- Holds a spray tip on the outlet of a crop-spraying drone's nozzle valve.
- Tip: standard round flat fan with its own seal, nominal 15 mm flange (14.8 mm across) 2 mm thick, 10 mm body, 8 mm long overall; it sprays downward in a wide, thin sheet of 110°.
- Valve outlet: plastic male thread M16 × 1, 9 mm long. Its end face presses on the tip's flange.
- Water and pesticide at about 2 bar.
- Growers change tips in the field, with wet gloves and no tools.
- The tip mustn't be the first thing to touch stubble or the ground.
- Needed: 32,000 a year.

Pressure is a small load here: 0.2 MPa on a 15 mm circle is about 35 N. Grip, thread and chemicals decide the rest. Acetal resists water, keeps its size and turns easily on a plastic thread. The body is moulded and the M16 × 1 thread is tapped afterwards, which avoids an unscrewing core.

The thread is 8.3 mm long, in a bore 10 mm deep. The last 1.7 mm stays plain at about 15 mm and centres the tip's flange on a 2 mm floor. A 10.4 mm hole lets the tip's body through.

The body is 22 mm across, which leaves at least 2.7 mm of wall outside the thread. A flat wing 38 mm across gives gloved fingers their leverage. Two ribs below, one on each side of the tip, reach 2 mm past it and take the knocks, while the sheet leaves between them. Nothing keys the round tip to the cap, so the sheet's heading has to be set by hand before the cap is tight. The sheet clears the ribs at any heading: where they end it is 2 × 2 mm × tan 55° = 5.7 mm wide, and they stand 12 mm apart.

The model, in build123d:

```python
"""Nozzle cap."""

import math
from functools import cache
from build123d import *

VALVE_OUTLET = 16
ADD = Mode.ADD
CUT = Mode.SUBTRACT
TOOL = Mode.PRIVATE


def slope(degrees):
    return math.tan(math.radians(degrees))


def oblong(width, height, radius=0, at=(0, 0)):
    return [(at[0] + i * width / 2, at[1] + j * height / 2, radius) for i, j in ((-1, -1), (1, -1), (1, 1), (-1, 1))]


def outline(corners):
    """A face through corners (x, y) or (x, y, radius)."""
    if sum(a[0] * b[1] - a[1] * b[0] for a, b in zip(corners, corners[1:] + corners)) < 0:
        corners = corners[::-1]
    with BuildSketch(mode=TOOL) as sketch:
        Polygon(*[c[:2] for c in corners], align=None)
        for corner in corners:
            if corner[2:] and corner[2]:
                fillet(sketch.vertices().sort_by_distance((*corner[:2], 0))[0], corner[2])
    return sketch.sketch.face()


def placed(solids, mode, on):
    solids = [solid.moved(on.location) for solid in solids]
    if mode != TOOL:
        add(solids, mode=mode)
    return solids


def pad(corners, start, end, draft=0, mode=ADD, on=Plane.XY):
    """An outline extruded from one height to another, narrowing by its draft."""
    solid = extrude(outline(corners), abs(end - start), dir=(0, 0, 1), taper=draft, mode=TOOL).solid()
    return placed([(solid if end > start else solid.mirror(Plane.XY)).moved(Pos(0, 0, start))], mode, on)[0]


def posts(places, diameter, start, end, draft=0, mode=ADD, on=Plane.XY):
    """Round bosses, narrowing by their draft."""
    length, planes = abs(end - start), [Plane((*at, start), x_dir=(0.6, 0.8, 0), z_dir=(0, 0, end - start)) for at in places]
    tip = diameter / 2 - length * slope(draft)
    return placed([Solid.make_cone(diameter / 2, tip, length, p) if draft else Solid.make_cylinder(tip, length, p) for p in planes], mode, on)


def holes(places, diameter, start, end, draft=0, on=Plane.XY):
    posts(places, diameter, start, end, draft, CUT, on)


CENTRE = [(0, 0)]
NOZZLE_THREAD = 8.3


@cache
def nozzle_moulding():
    with BuildPart() as cap:
        posts(CENTRE, 22, 0, -12, 2)
        pad(oblong(38, 3, 1.2), 0, -12, 1.5)
        for y in (-7, 7):
            pad(oblong(13, 2.4, 1, (0, y)), -11, -18, 2)
        holes(CENTRE, 15.2, 0, -10, 0.55)  # takes a flat-fan tip with the 15 mm flange of ISO 8169
        holes(CENTRE, 10.4, -10, -12)
    return cap.part


with BuildPart() as cap:
    add(nozzle_moulding())
    holes(CENTRE, VALVE_OUTLET, 0, -NOZZLE_THREAD)

result = cap.part
```
